At power-up a robot's controller must know on which side of mid-travel its turning carrier stands, over a range of ±167.5°. A light switch on the fixed deck reads this part, which rides on the carrier's Ø167 rim, from 21 to 31 mm above the deck. The rim has three radial M3 threads, 26 mm above the deck and 10°, 90° and 170° round from the home mark; at mid-travel that mark stands at the switch. The switch's slot is 5 mm wide, on 84 mm radius, and open from 6 to 15 mm above the deck. A stop slider lies under the same path and is 8 mm high there; its lug, 19 mm high, stays within 80 mm radius. The housing's walls begin at 94 mm radius. The carrier turns at up to 170°/s in air, and 150 parts are needed a year.

One switch can tell the side if it is shaded all the way from home to one end and clear all the way to the other. That takes an arc longer than 167.5° and shorter than 360 - 167.5 = 192.5°. A half ring of 180° leaves 12.5° at both ends. One of its end edges is the home mark.

The strip is 21 mm high. It starts level with the carrier's top face and ends 10 mm above the deck. There it dips 5 mm into the slot and still passes 2 mm over the slider.

I cut it from 1 mm stainless sheet and roll it to the rim's radius. It is opaque, and in the slot it has 2 mm of air on either side. Three 3.4 mm holes hold it to the rim. The outer two lie only 10° from the ends, about 15 mm, so the edge that marks home can't spring away.

CAD program (CadQuery, mm):

```python
"""Turn flag. A half ring on the rim of the carrier base; its lower edge, z = 0, runs in the home sensor's slot."""

import math

import cadquery as cq

CLEAR = {3: 3.4, 4: 4.5, 5: 5.5, 6: 6.6, 8: 9}
OUTPUT_H = 21
DECK_TOP = 119
CARRIER_BASE_D = 167
CARRIER_BASE_T = 10
CARRIER_Z = DECK_TOP + OUTPUT_H
PILLAR_Z = CARRIER_Z + CARRIER_BASE_T
FLAG_T = 1
TURN_FLAG_HOLES = (10, 90, 170)
FLAG_TIP = 10
TURN_FLAG_H = PILLAR_Z - DECK_TOP - FLAG_TIP


def flag_screws(r, top, start=0):
    """Places round the rim of the carrier base, whose top face lies on top."""
    places = []
    for angle in TURN_FLAG_HOLES:
        a = math.radians(start + angle)
        x, y = math.cos(a), math.sin(a)
        places.append(cq.Plane((r * x, r * y, top - CARRIER_BASE_T / 2), (0, 0, 1), (x, y, 0)))
    return places


r = CARRIER_BASE_D / 2
vane = (
    cq.Workplane("XY")
    .moveTo(r, 0)
    .lineTo(r + FLAG_T, 0)
    .threePointArc((0, r + FLAG_T), (-r - FLAG_T, 0))
    .lineTo(-r, 0)
    .threePointArc((0, r), (r, 0))
    .close()
    .extrude(TURN_FLAG_H)
)
for place in flag_screws(r + FLAG_T, TURN_FLAG_H):
    vane = vane.cut(cq.Workplane(place).circle(CLEAR[3] / 2).extrude(-2 * FLAG_T))

result = vane
```
